This is the right-hand wall of a robot's base shell; we build 200 a year. Datum: the floor between the drive wheels, x right, y forward, z up.

The outer face lies at x = 180. It meets the rear panel's return at y = -258, the deck's underside at z = 358 and the upper front at y = 270. The lower front ends at y = 252. A scanner looks out sideways between z = 208 and 260, from y = 28 forward, and needs that space open.

Below is the chassis plate, top at z = 105, with 7 mm holes at x = 168 and y = -249, -130, 152 and 243. Nuts up to x = 170.5 stand on it around y = -230, -180, 175 and 225. The wheel's tyre reaches x = 160 and rises past the plate.

The four walls share 310 N from the deck. Wet-wiped indoors.

The wall carries little but must stay flat and join four neighbours, so it is 1.5 mm DC01 steel: laser cut, folded once, welded into the shell and powder coated with it.

The single bend makes a 22 mm lip on the chassis. Left at full width, the lip would hit the tyre and the nuts. I cut it back to x = 173 between the fixing points, which leaves 13 mm to the tyre and 2.5 mm to the nuts. Four lugs 18 mm wide remain. Each has a 5.4 mm hole for a pressed-in M4 nut, so the shell is screwed on from below, and the chassis's 7 mm holes absorb welding errors.

The front edge is notched in the same laser cut. It steps back to y = 252 below the scanner's opening, and the opening runs back to y = 28.

The part in CadQuery (millimetres):

```python
"""Right side."""

import cadquery as cq

SHEET = 1.5
THICK = 2
CLINCH = {3: (4.2, 6.3, 1.5), 4: (5.4, 7.9, 2), 5: (6.4, 8.7, 2), 6: (8.7, 11, 4)}  # shank, body, height
HALF, REAR, FRONT, CHIN = 180, -270, 270, 252
SKIRT, DECK = 105, 360
WALL_TOP = DECK - THICK
SLOT_BACK, SLOT_LOW, SLOT_HIGH = 28, 208, 260
RETURN = 12
LUG_X, LUG_Y, LUG_W, LUG_EDGE, LIP_EDGE = 168, (-249, -130, 152, 243), 18, 158, 173


def make_right_side():
    rear, bend = REAR + RETURN, 2 * SHEET
    side = (
        cq.Workplane("XZ", origin=(0, rear, 0))
        .moveTo(LUG_EDGE, SKIRT)
        .lineTo(HALF - bend, SKIRT)
        .tangentArcPoint((HALF, SKIRT + bend), relative=False)
        .lineTo(HALF, WALL_TOP)
        .lineTo(HALF - SHEET, WALL_TOP)
        .lineTo(HALF - SHEET, SKIRT + bend)
        .tangentArcPoint((HALF - bend, SKIRT + SHEET), relative=False)
        .lineTo(LUG_EDGE, SKIRT + SHEET)
        .close()
        .extrude(rear - FRONT)
    )
    slot = (
        cq.Workplane("YZ")
        .moveTo(CHIN, 0)
        .lineTo(FRONT + 1, 0)
        .lineTo(FRONT + 1, SLOT_HIGH)
        .lineTo(SLOT_BACK, SLOT_HIGH)
        .lineTo(SLOT_BACK, SLOT_LOW + SHEET)
        .tangentArcPoint((SLOT_BACK + SHEET, SLOT_LOW), relative=False)
        .lineTo(CHIN - bend, SLOT_LOW)
        .tangentArcPoint((CHIN, SLOT_LOW - bend), relative=False)
        .close()
        .extrude(HALF)
    )
    side = side.cut(slot)
    skirt = cq.Workplane("XY", origin=(0, 0, SKIRT))
    for a, b in zip(LUG_Y, LUG_Y[1:]):  # the lip is cut back between the lugs, for the wheel and the caster nuts
        notch = (
            skirt.center((LUG_EDGE - 5 + LIP_EDGE) / 2, (a + b) / 2)
            .rect(LIP_EDGE - LUG_EDGE + 5, b - a - LUG_W)
            .extrude(SHEET)
            .edges("|Z")
            .fillet(2)
        )
        side = side.cut(notch)
    holes = skirt.pushPoints([(LUG_X, y) for y in LUG_Y]).circle(CLINCH[4][0] / 2).extrude(SHEET)
    return side.cut(holes)


result = make_right_side()
```
